- Job: the moving half of a robot's waist stop. It rides on the turret and meets a fixed lug on the base if the controller fails.
- Datum: the waist axis, and the turret's underside as height 0.
- Turret: a flat face 158.5 mm from the axis. In it is a slot 24 mm wide and 6 mm deep, open at the underside and closed at height 16, with 4 mm corner radii. An M8 thread stands in the slot's floor at height 8.
- The lug's top is at height 10, and its inner end at a radius of 162.5 mm. It meets the dog at a radius of about 168.5 mm, from either side.
- A rubber buffer 40 mm wide and 12 mm thick is slipped round the outer end, and needs a backing. A 24 mm washer holds it from outside.
- Load: the drive's peak of 1,170 N m, so 6.9 kN sideways. On top of it comes the swing of the stretched arm with its 6 kg tool, at 159 degrees a second: roughly 50 kg m², so 190 J.
- Workshop air, some grease. 200 a year.

The 6.9 kN must not reach the screw as shear, so the dog has a key that fills the slot with 0.08 mm of play across. The key is 6.3 mm long in a 6 mm slot. The dog therefore seats on the slot's floor alone and stands 0.3 mm off the face beside it.

The blow lands 13 mm outside the key's middle and tips the dog with 90 N m. Over the 12 mm from screw to key edge that asks 7.5 kN of the M8, well within the preload of a grade 12.9 screw.

That is the drive's push alone. The rubber stands 8 mm proud of the core on each side, but is solid once squeezed to about half. Over those 4 mm the arm's 190 J add 48 kN: 55 kN on average, and more at the peak. This asks 60 kN of the M8, twice its preload of some 29 kN, and presses the key's flat flank, 6 × 8 mm, into the turret's ductile iron with 1,150 MPa, over three times the iron's yield. As drawn, the dog can tear off when the arm hits at full speed. Before it is made, key and slot must become 48 mm wide and 14 mm deep, the key's corners square, the slot closed at height 20 to clear them, and the screw an M10 of grade 12.9 in an 11 mm hole, with the 24 mm washer bored to 10.5 mm. At some 60 kN the core itself yields, and takes the peak by deforming. That asks 41 kN of the screw, below its preload of some 47 kN, and 270 MPa of the iron, below its yield. A hit at full speed with the arm stretched must then show that the dog holds. After any such hit, dog and screw are replaced.

Outside the face, a foot 32 mm wide backs the buffer. Its corners reach a radius of 163.3 mm, 0.8 mm into the lug's path, so steel would strike the lug's edge after 4 of the rubber's 8 mm. Before the dog is made, the foot must be 1 mm thinner, 2.7 mm, with core and buffer moved in by as much; its corners then pass at 162.3 mm. Beyond it a 24 × 16 mm core stands 12 mm out, level with the rubber, so the washer clamps on steel and only overlaps the buffer.

C45 bar takes the blow without the brittleness of a hardened piece. All steps are plain outlines along one axis, which suits milling. The 9 mm hole runs the same way. Blackening keeps rust off without filling the key's fit.

The part in CadQuery (millimetres):

```python
"""Waist dog. The waist axis is z, and heights count from the floor: the turret's underside lies at z = 165. The dog points to -y."""

import cadquery as cq

SLIP = 0.04  # a spigot is this much under its bore
RELIEF = 0.3  # under a face that must not seat
CLEAR = {3: 3.4, 4: 4.5, 5: 5.5, 6: 6.6, 8: 9, 10: 11, 12: 13.5, 16: 18}

BASE_D = 320
DECK_Z = 165  # the turret's underside
DOG_Z, DOG_Y, DOG_HALF = DECK_Z + 8, -BASE_D / 2 + 1.5, 12
DOG_SLOT_END = DOG_Y + 6  # takes the blow off the screw
DOG_KEY_END = DOG_Y - RELIEF  # the dog seats on the slot's floor alone
DOG_FOOT_END = DOG_Y - 4
DOG_END = DOG_FOOT_END - 12

# The key and the dog share one section
dog = (
    cq.Workplane("XZ", origin=(0, DOG_SLOT_END, DOG_Z))
    .rect(2 * (DOG_HALF - SLIP), 2 * (8 - SLIP))
    .extrude(DOG_SLOT_END - DOG_END)
    .edges("|Y")
    .fillet(4 - SLIP)
)

foot = (
    cq.Workplane("XZ", origin=(0, DOG_KEY_END, DOG_Z))
    .rect(32, 17)
    .extrude(DOG_KEY_END - DOG_FOOT_END)
    .edges("|Y")
    .fillet(5)
)

result = (
    dog.union(foot)
    .faces("<Y")
    .workplane(origin=(0, DOG_END, DOG_Z))
    .hole(CLEAR[8])
)
```
